A full-width brush sweeps sand off solar modules. This is its rotating core; positions are in mm from its middle.

- Three bristle strips are coiled on it: bore 50, coil length 2233, 2.4 kg together. Each end of a strip is a tab, held by an M5 screw at ±1141, the three 120 degrees apart.
- A plug in each end, turned to suit, carries the shaft stub. It reaches 36 mm into the core, and the tab screws pass through the core's wall into its M5 threads. An M6 bolt crosses core, plug and stub at ±1155, a quarter turn from one of the tab screws.
- The plugs' 3 mm flanges must stay within ±1175, so that the brush can be taken out.
- Self-aligning bearings stand at ±1241.
- It turns at 300 rpm with up to 5 N m. Someone may lean on its middle with 250 N.
- Works outdoors, dry. 500 a year.

Stiffness over 2482 mm decides this part. The strips fix 50 mm outside, and drawn 6063-T6 tube with a 1.5 mm wall weighs 1.4 kg. With its bristles it sags 1.6 mm. That puts its first bending frequency near 0.18 x √(9.81 / 0.0016) = 14 Hz, well above the 5 Hz at which it turns.

A person's 250 N at the middle makes 155 N m; over 2,690 mm³ that is 58 MPa, about a third of yield.

The tube is 2334 long. That leaves 50 mm beyond the coil at each end for tabs and cross bolt, and with the flanges it ends at ±1170. Torque passes through the 6.2 mm cross holes: 103 N on each wall, or 11 MPa of bearing pressure.

It is sawn, drilled in a jig so that both ends line up, and anodised.

The model, in FreeCAD:

```python
"""Brush core."""

import FreeCAD as App
import Part
from FreeCAD import Vector

BRUSH_STARTS = 3
CORE_D, CORE_WALL, CORE_L = 50, 1.5, 2334
CROSS_BOLT_AT = 12
CROSS_HOLE = 6.2
TAB_SCREW_AT = 26


def radial(angle, r, z):
    """A place on a cylinder about z, with its own z pointing out."""
    turn = App.Placement(Vector(0, 0, 0), App.Rotation(Vector(0, 0, 1), angle))
    return turn * App.Placement(Vector(r, 0, z), App.Rotation(Vector(0, 1, 0), 90))


TAB_ANGLES = [k * 360 / BRUSH_STARTS for k in range(BRUSH_STARTS)]

base = Vector(0, 0, -CORE_L / 2)
core = Part.makeCylinder(CORE_D / 2, CORE_L, base)
core = core.cut(Part.makeCylinder(CORE_D / 2 - CORE_WALL, CORE_L, base))

cross_hole = Part.makeCylinder(CROSS_HOLE / 2, CORE_D + 2, Vector(0, 0, -(CORE_D + 2) / 2))
tab_hole = Part.makeCylinder(2.75, 2 * CORE_WALL + 1, Vector(0, 0, -2 * CORE_WALL))

holes = []
for end in (-1, 1):
    place = radial(90, 0, end * (CORE_L / 2 - CROSS_BOLT_AT))
    holes.append(cross_hole.transformed(place.toMatrix()))
    for a in TAB_ANGLES:
        place = radial(a, CORE_D / 2, end * (CORE_L / 2 - TAB_SCREW_AT))
        holes.append(tab_hole.transformed(place.toMatrix()))

for hole in holes:
    core = core.cut(hole)

result = core
Part.show(result)
```
